A robot's upper arm has one of these on each side of the elbow, linking the elbow drive to a cross bar below the shoulder. With the elbow axis as datum, the plate meets a 22 mm disc there, with eight M2 threads on a 16 mm circle and a centre screw within 8 mm; the end of the cross bar, with M2.5 threads 66.3 mm above and 7 mm to front and rear; and a spacer rod with an M2.5 thread, 17 mm above and 16 mm behind. All three faces lie in one plane. The drive peaks at 2.3 N m and may pass all of it into one plate. Left and right arms together use sixteen a year.

All the faces are in one plane, so a flat plate is enough and nothing needs folding. That allows 6061-T6, the stronger alloy, laser-cut from 2 mm sheet and anodised. One outline serves both sides of both arms.

The main strip is 22 mm wide, matching the disc at the elbow. The full 2,300 N mm on 2 x 22² / 6 = 161 mm³ gives 14 MPa. The strip ends 4 mm beyond the cross-bar screws.

The spacer rod lies outside the strip, so an ear of 4.5 mm radius reaches back to it. Its lower edge runs as a tangent into the strip's round end, and its upper edge meets the strip's side at a shallow 27 degrees, so there is no sharp notch at its root. Screw holes are 2.2 mm for M2 and 2.7 mm for M2.5, and the eye is 8 mm.

CAD program (CadQuery, mm):

```python
"""Upper arm plate. The elbow lies at the origin, x to the back."""

import math
import cadquery as cq

UPPER_ARM = 112
THIN = 1.5
SHEET = 2
BRACE = 5
CLEAR = {2: 2.2, 2.5: 2.7, 3: 3.4, 4: 4.5}  # clearance holes by thread
MARGIN = 4  # from a bolt to the end of its plate
HORN, CIRCLE, EYE = 22, 16, 8
HORN_BOLTS = 8
TAIL_SEAT = 41.7
ARM_BRACE_DROP, ARM_BOLTS = TAIL_SEAT + THIN + BRACE / 2, (-7, 7)
ELBOW_TIE_UP = 17
ELBOW_TIE_BACK = 16
ELBOW_TIE_EAR = 4.5


def belt(*circles):
    """The outline of a belt round circles (x, y, radius), listed anticlockwise."""
    corners = []
    for (xa, ya, ra), (xb, yb, rb) in zip(circles, circles[1:] + circles[:1]):
        out = math.atan2(yb - ya, xb - xa) - math.acos((ra - rb) / math.hypot(xb - xa, yb - ya))
        corners += [(x + r * math.cos(out), y + r * math.sin(out)) for x, y, r in ((xa, ya, ra), (xb, yb, rb))]
    outline = cq.Workplane("XY").moveTo(*corners[0])
    for end, following in zip(corners[1::2], corners[2::2] + corners[:1]):
        outline = outline.lineTo(*end).tangentArcPoint(following, relative=False)
    return outline.close()


r, bolts = HORN / 2, UPPER_ARM - ARM_BRACE_DROP
ears = belt((0, 0, r), (ELBOW_TIE_BACK, ELBOW_TIE_UP, ELBOW_TIE_EAR), (0, 2 * ELBOW_TIE_UP, r)).extrude(SHEET)

result = (
    cq.Workplane("XY")
    .box(2 * r, bolts + MARGIN, SHEET, centered=(True, False, False))
    .edges("|Z and >Y")
    .fillet(2)
    .union(ears)
    .faces(">Z")
    .workplane(origin=(0, 0, SHEET))
    # The bolt circle of a horn or idler, and the eye for its centre screw.
    .pushPoints([(0, 0)])
    .hole(EYE)
    .polarArray(CIRCLE / 2, 180 / HORN_BOLTS, 360, HORN_BOLTS)
    .hole(CLEAR[2])
    .pushPoints([(x, bolts) for x in ARM_BOLTS] + [(ELBOW_TIE_BACK, ELBOW_TIE_UP)])
    .hole(CLEAR[2.5])
)
```
